The carrying handle of a pool cleaner spans its front; this part ties the handle's left end to the body, front and rear. Datum: middle plane x = 0, front axle y = 0 (rear is +y), floor z = 0.

- Handle: its end lies on a seam that rises from y 4, z 302 to y 58, z 333.5. It has a screw boss facing down at x 167, y 26, z 319.
- Front frame: top at about z 300, with a boss facing rearward at x 165, y 18, z 281.
- Upper body: a boss facing up at x 164, y 333, z 281. It stands on the body's rounded shoulder, which falls from x 149.5, z 281 to x 170, z 250 and which the rail must clear.

All three take 4.2 mm screws. The handle carries 250 N, half of it here, straight up or up to 45 degrees forward as the machine swings. The grip's middle lies at about y = -13. The part is in sun and chlorinated water, and must not hold air when submerged. 30,000 a year.

Lifting straight up, 125 N at y = -13 levers about the front boss: the front joint carries 137 N and the rear one is pressed down with 12 N. So the front joint gets a tongue that hangs down behind the frame's boss. It is 12 mm wide and 3 mm thick at the root. Beside the screw hole some 17 mm2 remain, or 8 MPa. A forward pull runs along the rail to the rear screw.

The rail is a hollow bar, 22 to 24 mm wide, with 2.5 mm walls and open below, so one core forms the inside. It is moulded in ASA, which stands the sun. Its top edges are rounded with 7 mm for the hand.

A sloping wall closes the front end under the handle's seam, with 0.2 mm of play. The handle's screw goes up through a sleeve from below; the rear screw goes down a sunk well. Two 4 mm holes in the top let the air out of the long hollow. A cross wall shuts the rear leg off from it, and without a hole of its own the leg would hold some 6 ml of air: a third 4 mm hole in its top, at x 165, y 322, lets it out. Only the tongue's hole needs a side pin in the mould. Above the roof the sleeve's outside widens downward by 1 degree; carried on below the roof, that would hook up to 0.17 mm a side into the core. So below the roof it narrows instead, from 13.4 mm to 13.2 mm at its foot. The tongue's top lies wholly inside the roof, as a slit between them would hook the core too.

CAD program (CadQuery, mm):

```python
"""Left rail."""

import math
import cadquery as cq

WALL = 2.5  # covers
DRAFT = 0.6
CLEAR = 4.6
WELL, WELL_CORNER = 9.6, 0.6  # counterbore for a screw head, and the radius round its floor
AIR = 4  # holes at the high points of the hollow covers let the air out
SHOULDER = ((234, 171, -45, 490, 20, 375, 35), (250, 170, -42.5, 450, 32, 374.5, 35), (264, 165.5, -38, 390, 50, 373.5, 34), (274, 158.5, -32.5, 330, 66, 372.5, 32), (281, 149.5, -26.5, 280, 78, 371.5, 30))
NOSE_SLOPE = 0.3125
HORN_Z, HORN_SLOPE, HORN_SCREW = 300, 0.04, (165, 18, 281)
RAIL_OUT, RAIL_IN = ((178.5, -5), (187, 170), (172.5, 360)), ((156.5, -5), (163, 170), (148.5, 360))  # x, y
RAIL_TOP = ((-5, 327), (55, 334), (110, 339), (170, 341), (230, 339), (285, 331), (325, 314), (346, 286), (354, 256))  # y, z
RAIL_LOW = ((62, 303.3), (150, 305), (240, 307), (300, 303), (315, 294), (317, 258))
RAIL_AIR = ((175, 150), (174.5, 240))  # x, y
LEG_AIR = (165, 322)  # x, y: at the high point of the rear leg, behind its cross wall
RAIL_FOOT = (164, 333, 281)
MITRE = ((4, 302), (58, 333.5))  # y, z: the seam of rail and handle
HANDLE_SCREW = (167, 26, 319)
X, Y, Z = cq.Vector(1, 0, 0), cq.Vector(0, 1, 0), cq.Vector(0, 0, 1)
FAR = 600


def tan(degrees):
    return math.tan(math.radians(degrees))


def post(at, way, length, d, draft=DRAFT):
    """A round boss or core pin: d across at `at`, and growing along `way` by the draft."""
    return cq.Solid.makeCone(d / 2, d / 2 + length * tan(draft), length, cq.Vector(at), way)


def bore(at, way, length, d=CLEAR):
    return cq.Solid.makeCylinder(d / 2, length, cq.Vector(at), way)


def cup(at, way, length, inset=0.0):
    """A sunk screw seat with its outer floor at `at`; with an inset, what lies that far inside its skin."""
    return post(cq.Vector(at) + way * inset, way, length - inset, WELL + 2 * WALL - 2 * inset, 1)


def outline(corners, on):
    """A closed outline through corners (u, v, radius)."""
    spots = [cq.Vector(u, v) for u, v, _ in corners]
    ends, middles = [], []
    for (_, _, r), a, b, c in zip(corners, spots[-1:] + spots[:-1], spots, spots[1:] + spots[:1]):
        come, go = (b - a).normalized(), (c - b).normalized()
        turn = come.getAngle(go)
        run = r * math.tan(turn / 2)
        ends.append((on.toWorldCoords(b - come * run), on.toWorldCoords(b + go * run)))
        middles.append(on.toWorldCoords(b + (go - come).normalized() * (r * (1 / math.cos(turn / 2) - 1))) if r else None)
    edges = []
    for k, (start, end) in enumerate(ends):
        if middles[k]:
            edges.append(cq.Edge.makeThreePointArc(start, middles[k], end))
        edges.append(cq.Edge.makeLine(end, ends[(k + 1) % len(ends)][0]))
    return cq.Wire.assembleEdges(edges)


def both(corners):
    """Corners on the +u side, completed by their mirror image."""
    return [*corners, *((-c[0], *c[1:]) for c in reversed(corners) if c[0])]


def prism(at, width, depth, start, end, draft):
    """A rectangle round `at`, drawn from level start to level end and shrinking by the draft on its way."""
    shrink = 2 * abs(end - start) * tan(draft)
    return (
        cq.Workplane("XY", origin=(*at, start))
        .rect(width, depth)
        .workplane(offset=end - start)
        .rect(width - shrink, depth - shrink)
        .loft(ruled=True)
    )


def inside_corners(part, longer):
    """The sharp inside corners of a part that are longer than the given length."""
    solid = part.solids().val()

    def is_inside_corner(edge):
        if edge.Length() <= longer:
            return False
        faces = edge.ancestors(solid, "Face").Faces()
        if len(faces) != 2:
            return False
        spot = edge.positionAt(0.5)
        a, b = (face.normalAt(spot) for face in faces)
        return a.cross(b).Length > 0.4 and solid.isInside(spot + (a - b) * 0.05)

    return part.edges().filter(is_inside_corner)


def body_plan(row):
    _, half, nose, nose_r, corner_r, rear, rear_r = row
    apex = nose - nose_r * (math.hypot(1, NOSE_SLOPE) - 1)
    return both([(0, apex, nose_r), (half, apex + half * NOSE_SLOPE, corner_r), (half, rear, rear_r)])


def shoulder_form():
    return cq.Solid.makeLoft([outline(body_plan(row), cq.Plane.named("XY", (0, 0, row[0]))) for row in SHOULDER])


def rail_form(inset=0.0):
    def plan(z):
        gap = inset + (z - HORN_Z) * tan(0.8)
        outer, inner = ([(x + way * gap, y) for x, y in side] for side, way in ((RAIL_OUT, -1), (RAIL_IN, 1)))
        return (
            cq.Workplane("XY", origin=(0, 0, z))
            .moveTo(*outer[0])
            .threePointArc(outer[1], outer[2])
            .lineTo(*inner[2])
            .threePointArc(inner[1], inner[0])
            .close()
            .val()
        )

    line = cq.Edge.makeSpline([cq.Vector(y, z) for y, z in RAIL_TOP])
    spots = [line.positionAt(k / 24) - Z.cross(line.tangentAt(k / 24)) * inset for k in range(25)]
    side = (
        cq.Workplane("YZ", origin=(140, 0, 0))
        .spline([(p.x, p.y) for p in spots])
        .lineTo(spots[-1].x, 240)
        .lineTo(spots[0].x, 240)
        .close()
        .extrude(60)
    )
    return (
        cq.Workplane(obj=cq.Solid.makeLoft([plan(250), plan(350)], True))
        .intersect(side)
        .edges()
        .filter(lambda e: e.Length() > 300 and e.Center().z > 300)
        .fillet(7 - inset)
    )


def mitre(gap=0.0):
    """y and z of two far points on the seam of rail and handle, gap above it."""
    (y0, z0), (y1, z1) = MITRE
    rise = (z1 - z0) / (y1 - y0)
    return [(y, z0 + (y - y0) * rise + gap * math.hypot(1, rise)) for y in (-20, 90)]


def above_mitre(gap=0.0):
    a, b = mitre(gap)
    return cq.Workplane("YZ", origin=(140, 0, 0)).polyline([a, b, (b[0], 400), (a[0], 400)]).close().extrude(60)


def under_rail():
    start = [(-40, 200, 0), (-40, HORN_Z + 0.3 - 40 * HORN_SLOPE, 0), (RAIL_LOW[0][0], HORN_Z + 0.3 + RAIL_LOW[0][0] * HORN_SLOPE, 0)]
    middle = [(*at, r) for at, r in zip(RAIL_LOW[1:], (0, 400, 20, 8, 0))]
    profile = outline([*start, *middle, (400, RAIL_LOW[-1][1], 0), (400, 200, 0)], cq.Plane.named("YZ", (100, 0, 0)))
    return cq.Solid.extrudeLinear(profile, [], X * 130)


def rail_cups(inset=0.0):
    return cup(RAIL_FOOT, Z, 50, inset), post(cq.Vector(HANDLE_SCREW) - Z * inset, Z * -1, 13, 8.8 + 2 * WALL - 2 * inset - 0.6, 1)


def horn_hole():
    return bore(cq.Vector(HORN_SCREW) - Y, Y, 6)


def make_left_rail():
    foot, sleeve = rail_cups()
    x, y, z = HORN_SCREW
    stem = post(HANDLE_SCREW, Z * -1, 13, 8.8 + 2 * WALL - 0.3, -DRAFT)  # the sleeve below the roof: it narrows toward its foot, so that the core draws
    wall = prism((RAIL_FOOT[0], RAIL_LOW[-1][0] + 1.3), 40, 1.6, 255, 330, -DRAFT)
    hollow = rail_form(WALL).cut(above_mitre(-0.2 - WALL)).cut(foot).cut(stem).cut(wall)
    front = cq.Workplane("XY").box(2 * FAR, MITRE[0][0] + 52, 2 * FAR, centered=(True, False, True)).translate((0, -50, 0))
    rail = (
        rail_form()
        .cut(above_mitre(-0.2))
        .union(sleeve)
        .cut(hollow)
        .cut(under_rail())
        .cut(shoulder_form().translate(Z * 0.4))
        .cut(front)
        .union(prism((x + 0.5, y + WALL / 2), 12, WALL + 0.52, 309, z - 6, DRAFT))  # tongue that is screwed to the frame's horn
    )
    holes = [*rail_cups(WALL), bore(RAIL_FOOT, Z, 4), bore(HANDLE_SCREW, Z * -1, 4), horn_hole(), *(bore((*at, 320), Z, 30, AIR) for at in RAIL_AIR)]
    for hole in holes:
        rail = rail.cut(hole)
    rail = inside_corners(rail, 28).fillet(WELL_CORNER)
    return rail.cut(bore((*LEG_AIR, 300), Z, 30, AIR))  # after the radii, as it cuts into the one at the cross wall


result = make_left_rail()
```
